- Walls for the front and both ends of a mower's control box.
- Datum: x forward from the frame's rear face, y from the centre, z up from the frame.
- Floor: a 1.5 sheet, its top at z 1.5, to x 158 and y ±265. The back wall's inner face is at x 3.
- Lid: slopes down to the rear at 13 degrees; its underside is at z 226 near the front. It needs M5 threads in front at y ±175, z 217.
- Fan: 80 mm square, bore 76, hub 32, on the right end at x 82, z 82; two screws in opposite corners, 71.5 apart each way.
- Electronics plate: 2.7 kg, inside the front; M4 threads at y 69 and -206, z 154, and at y ±69, z 28.
- Six M20 cable glands and an aerial lead leave forwards.
- Fingers must not reach the fan; rain and dust outside.
- 500 a year.

Three walls from one sheet need only two bends and leave the front corners closed. I use 1.5 mm DC01, laser-cut with all its openings and then folded. The ends' top edges slope at 13 degrees, so the lid lies on them.

The fan blows in through two rings of slots, 7 and 8 mm wide. The outer ring reaches from radius 30 to 38, where the fan's bore ends, and the inlet has 2,300 mm². With that ring at radius 35 to 43, the fan's frame would cover about two thirds of it and leave some 1,450 mm². The slots stop a 12 mm test finger, and the sheet is closed in their middle, where a 20 mm hole would let it touch the fan's hub. The air leaves at the far end by four slots of 78 x 12 mm. Their 3,600 mm² exceed the inlet's 2,300 mm², and the air crosses the whole box.

Bare openings let in rain and dust, so each end has two 4.5 mm holes, 80 mm apart at z 153, for a hood that covers the openings and is open only below. The hoods are pieces of their own, and I ask the control box's designer for two. Each is 95 mm wide and 28 mm deep inside, centred on x 82, and reaches from z 31 to 143. It is sealed to the wall at its top and sides, and two M4 screws with lock nuts hold it by a flange above. A mouth of 95 x 28 mm has 2,660 mm², more than the inlet. A coarse filter mat, 10 mm thick, fills the mouth and pulls out downward for cleaning; flat against the wall it would leave only 95 x 18 mm, or 1,710 mm², beside it. The mower must not go out without the hoods.

The glands sit in two groups of three, 32 mm apart, high on the front at z 185. Each conduit can then leave on its own side, above the electronics plate. The plate hangs on four M4 screws through 4.5 mm holes, and the lid's screws get clinch nuts. The plate's seat and the nuts' threads stay free of powder.

CAD program (FreeCAD, mm):

```python
"""Box shell. The front wall and both ends.

The origin lies on the ground under the middle of the mower: the brief's x is x + 460 here, and its z is z - 357.
"""

import FreeCAD as App
import Part
from FreeCAD import Vector
from math import cos, degrees, radians, sin, tan

RIGHT, LEFT = -1, 1
SIDES = (RIGHT, LEFT)
PLAY = 0.2
EDGE_BREAK = 0.3  # on the cut edges, which are brushed in the flat
CLEAR = {3: 3.4, 4: 4.5, 5: 5.5, 6: 6.6, 8: 9, 10: 11}
CLINCH_HOLE = {5: 6.4, 6: 8.7}
PLATE_T = 4
BEAM_Z = 361
BOX_T, BOX_Y, BOX_FRONT, BOX_REAR = 1.5, 265, -302, -458.5
BOX_Z = BEAM_Z - PLATE_T
LID_Z = 588
LID_SLOPE = 13
LID_SCREW_Y, LID_SCREW_Z = 175, (574, 520)
GLAND_Y, GLAND_Z, GLAND = {"front": 244, "rear": 212, "deck": 180}, 542, (20, 10, 18)  # thread, its length, the body's length
AERIAL_AT, AERIAL_HOLE = (-150, 546), 8
FAN_X, FAN_Z, FAN_HOLES, GRILLE = -378, 439, 71.5, ((24, 7), (34, 8))  # the grille's rings, radius and width, stay within the fan's bore
LOUVRE_X, LOUVRE_Z, LOUVRE_PITCH, LOUVRE = -376, 446, 28, (78, 12)
RAIN_HOOD_SCREWS, RAIN_HOOD_SCREW_Z = 80, 510  # one hood over the openings in each end
TRAY_SCREWS = ((69, 511), (-206, 511), (69, 385), (-69, 385))


def polar(r, angle):
    return Vector(r * cos(radians(angle)), 0, r * sin(radians(angle)))


def lid_z(x, under=0):
    return LID_Z - (BOX_FRONT + BOX_T - x) * tan(radians(LID_SLOPE)) - under / cos(radians(LID_SLOPE))


def round_front(block, x, r):
    """Rounds the upright edges of a block at its front x."""
    return block.makeFillet(r, [e for e in block.Edges if e.BoundBox.XMin > x - 0.01 and e.BoundBox.ZLength > 1])


def slot_arc(radius, wide, middle, reach):
    """A slot along an arc about the origin, through a sheet that starts at y = 0."""
    a, b = middle - reach, middle + reach
    inner, outer = radius - wide / 2, radius + wide / 2
    arcs = [
        Part.Arc(polar(inner, a), polar(inner, middle), polar(inner, b)),
        Part.Arc(polar(inner, b), polar(radius, b) + polar(wide / 2, b + 90), polar(outer, b)),
        Part.Arc(polar(outer, b), polar(outer, middle), polar(outer, a)),
        Part.Arc(polar(outer, a), polar(radius, a) + polar(wide / 2, a - 90), polar(inner, a)),
    ]
    return Part.Face(Part.Wire([arc.toShape() for arc in arcs])).extrude(Vector(0, BOX_T, 0))


def slot(length, wide):
    """A straight slot along x about the origin, through a sheet that starts at y = 0."""
    h, r = (length - wide) / 2, wide / 2
    curves = [
        Part.LineSegment(Vector(-h, 0, -r), Vector(h, 0, -r)),
        Part.Arc(Vector(h, 0, -r), Vector(h + r, 0, 0), Vector(h, 0, r)),
        Part.LineSegment(Vector(h, 0, r), Vector(-h, 0, r)),
        Part.Arc(Vector(-h, 0, r), Vector(-h - r, 0, 0), Vector(-h, 0, -r)),
    ]
    return Part.Face(Part.Wire([curve.toShape() for curve in curves])).extrude(Vector(0, BOX_T, 0))


def brush(part, edge):
    """Breaks the cut edges on both skins of the sheet piece; round holes keep theirs."""
    cut = []
    for rim in part.Edges:
        across = rim.Length < BOX_T + 0.01
        bend = abs(rim.Length - (BOX_TOP - BOX_FLOOR)) < 0.001  # where a bend runs out into a flat
        if len(rim.Vertexes) == 2 and not across and not bend:
            cut.append(rim)
    return part.makeChamfer(edge, cut)


BOX_FLOOR = BOX_Z + BOX_T
BOX_TOP = lid_z(BOX_FRONT - 12, BOX_T)

back = BOX_REAR + BOX_T
side = [
    (back + 2, BOX_FLOOR),
    (BOX_FRONT, BOX_FLOOR),
    (BOX_FRONT, BOX_TOP),
    (BOX_FRONT - 12, BOX_TOP),
    (back + 2, lid_z(back + 2, BOX_T)),
    (back, lid_z(back, BOX_T) - 2),
    (back, BOX_FLOOR + 2),
]
profile = Part.makePolygon([Vector(x, -BOX_Y, z) for x, z in side + side[:1]])
outside = Part.Face(profile).extrude(Vector(0, 2 * BOX_Y, 0))
outside = round_front(outside, BOX_FRONT, 2 * BOX_T)
inside = Part.makeBox(BOX_FRONT - BOX_T - back + 10, 2 * (BOX_Y - BOX_T), BOX_TOP - BOX_FLOOR + 20,
                      Vector(back - 10, -BOX_Y + BOX_T, BOX_FLOOR - 10))
inside = round_front(inside, BOX_FRONT - BOX_T, BOX_T)
part = outside.cut(inside)

openings = []
for radius, wide in GRILLE:
    reach = 45 - degrees((wide + 6) / 2 / radius)
    for k in range(4):
        openings.append(slot_arc(radius, wide, 45 + 90 * k, reach).translated(Vector(FAN_X, -BOX_Y, FAN_Z)))
for s in SIDES:
    at = Vector(FAN_X + s * FAN_HOLES / 2, -BOX_Y, FAN_Z + s * FAN_HOLES / 2)
    openings.append(Part.makeCylinder(CLEAR[4] / 2, BOX_T, at, Vector(0, 1, 0)))

for k in range(4):
    at = Vector(LOUVRE_X, BOX_Y - BOX_T, LOUVRE_Z + (k - 1.5) * LOUVRE_PITCH)
    openings.append(slot(*LOUVRE).translated(at))

# the rain hoods' screws, through both ends
for s in SIDES:
    at = Vector(FAN_X + s * RAIN_HOOD_SCREWS / 2, -BOX_Y - 1, RAIN_HOOD_SCREW_Z)
    openings.append(Part.makeCylinder(CLEAR[4] / 2, 2 * BOX_Y + 2, at, Vector(0, 1, 0)))

front_holes = [(s * y, GLAND_Z, GLAND[0] / 2 + PLAY) for s in SIDES for y in GLAND_Y.values()]
front_holes += [(*AERIAL_AT, AERIAL_HOLE / 2)]
front_holes += [(s * LID_SCREW_Y, LID_SCREW_Z[0], CLINCH_HOLE[5] / 2) for s in SIDES]
front_holes += [(y, z, CLEAR[4] / 2) for y, z in TRAY_SCREWS]
for y, z, r in front_holes:
    openings.append(Part.makeCylinder(r, BOX_T, Vector(BOX_FRONT - BOX_T, y, z), Vector(1, 0, 0)))

part = part.cut(openings).Solids[0]
result = brush(part, EDGE_BREAK)
Part.show(result)
```
